This plate closes the underside of a 5 inch quadcopter frame and ties its four arms to its camera cage. Measured from the middle of the four motors, with x to the right and y to the tail, the arm roots and a key between them lie on it from y −27.5 to 32.9 mm. M3 screws pass up into them at (±23.5, −12), (±15.25, −2.25), (±24, 22.5) and (±15.25, 28.25), into two cage feet at (±17, −72) and (±17, −52), and into a holder for a capacitor and a buzzer at (±17, −38). A cable tie passes through the plate at (±5, −47.5), close against the front of that holder, which reaches to y −47.8.

The cage feet cover x 13 to 21 and y −77 to −48 on each side. A soft bumper grips the plate's front edge and ends at y −83.5. Thrust of 14 N levers each arm's inner end down on the plate with about 35 N. It lands in wet grass, may be 62 mm wide, and 500 are needed a year.

The plate is flat and has only through holes, so I rout it from 2.5 mm phenolic laminate, which needs no tooling at 500 a year and does not rust in wet grass. Round the arm roots it is 59.6 mm wide, which leaves at least 3 mm of sheet outside every arm screw hole. Forward of them it narrows to 43 mm, 0.5 mm outside each cage foot.

The nose runs on to y −80.3. That gives the bumper's groove an edge to grip and still leaves 3.2 mm of soft material ahead of it. The fourteen screw holes are 3.2 mm, a close clearance fit for M3. The two tie holes are 4 mm; the holder covers their rear and leaves 1.7 mm open at the front, which just passes a tie 2.5 mm wide and 1.1 mm thick.

Windows between the screws save mass, and their corners are rounded by 1.6 mm or more for the cutter. Only the top edges are chamfered, by 0.3 mm, so the plate is finished in one set-up.

CAD program (build123d, mm):

```python
"""Bottom plate."""

from build123d import *

PLATE_T = 2.5
M3_CLEAR = 3.2
CAGE_X = 17
CAGE_FRONT_SCREW, CAGE_REAR_SCREW = (CAGE_X, -72), (CAGE_X, -52)
FRONT_POST = (16, -12.5)
MIDDLE_POST = (16, 38.5)
FRONT_ARM_SCREW, REAR_ARM_SCREW = (23.5, -12), (24, 22.5)
RING_SCREW = (17, -38)
STACK_PITCH = 30.5
STACK_Y = (FRONT_POST[1] + MIDDLE_POST[1]) / 2
FRONT_STACK_SCREW = (STACK_PITCH / 2, STACK_Y - STACK_PITCH / 2)
REAR_STACK_SCREW = (STACK_PITCH / 2, STACK_Y + STACK_PITCH / 2)
NUT_SCREWS = [FRONT_ARM_SCREW, REAR_ARM_SCREW, FRONT_STACK_SCREW, REAR_STACK_SCREW]
EDGE = 0.3
KEY_FILLET = 2
KEY_WINDOW = 8
NOSE = [(8.2, -74.8, 3), (12.7, -78.8, 3), (20.6, -78.8, 2.5), (23.2, -69, 1.5)]
TONGUE = 1.5  # the nose runs on so far into the bumper's groove
NOSE_TONGUE = [*[(x, y - TONGUE, radius) for x, y, radius in NOSE[:-1]], NOSE[-1]]
BOTTOM_PLATE = [*NOSE_TONGUE, (21.5, -66.5, 2), (21.5, -24, 3), (28, -18, 5), (29.8, -4, 10), (29.8, 24, 6), (21, 32.9, 4)]
NOSE_WINDOW = [(3.8, -70.8, 1.6), (11.3, -64, 1.6), (11.3, -52.5, 1.6), (7.5, -52.5, 3), (3.8, -55, 2)]
TIE_HOLE, TIE_HOLE_D = (5, -47.5), 4
CABLE_WINDOW = [(5, -16, 2), (9, -12, 2), (9, -7, 2), (3, -3.5, 2)]
SIDE_WINDOW = [(13, 10, 1.6), (22, 4.5, 2), (25.5, 7, 2), (25.5, 15.5, 2), (13, 17.5, 1.6)]


def pairs(*points):
    """Each point and its twin on the left."""
    return [(side * x, y) for x, y in points for side in (1, -1)]


def outline(corners):
    """A face through the corners, each rounded by its radius."""
    with BuildSketch() as sketch:
        Polygon(*[(x, y) for x, y, _ in corners], align=None)
        for x, y, radius in corners:
            if radius:
                fillet(sketch.vertices().sort_by_distance((x, y, 0))[0], radius)
    return sketch.sketch


def left(corners):
    return [(-x, y, radius) for x, y, radius in reversed(corners)]


def symmetric(half):
    return outline(half + left(half))


def core_windows():
    """The cable window, the two side windows and the one under the arm key."""
    with BuildSketch() as sketch:
        add([symmetric(CABLE_WINDOW), outline(SIDE_WINDOW), outline(left(SIDE_WINDOW))])
        with Locations((0, STACK_Y)):
            RectangleRounded(KEY_WINDOW, KEY_WINDOW, KEY_FILLET)
    return sketch.sketch


with BuildPart() as part:
    with BuildSketch():
        add(symmetric(BOTTOM_PLATE))
        add([outline(NOSE_WINDOW), outline(left(NOSE_WINDOW)), core_windows()], mode=Mode.SUBTRACT)
    extrude(amount=PLATE_T)
    chamfer(part.edges().group_by(Axis.Z)[-1], EDGE)
    with Locations(*pairs(*NUT_SCREWS, RING_SCREW, CAGE_FRONT_SCREW, CAGE_REAR_SCREW)):
        Hole(M3_CLEAR / 2)
    with Locations(*pairs(TIE_HOLE)):
        Hole(TIE_HOLE_D / 2)

result = part.part
```
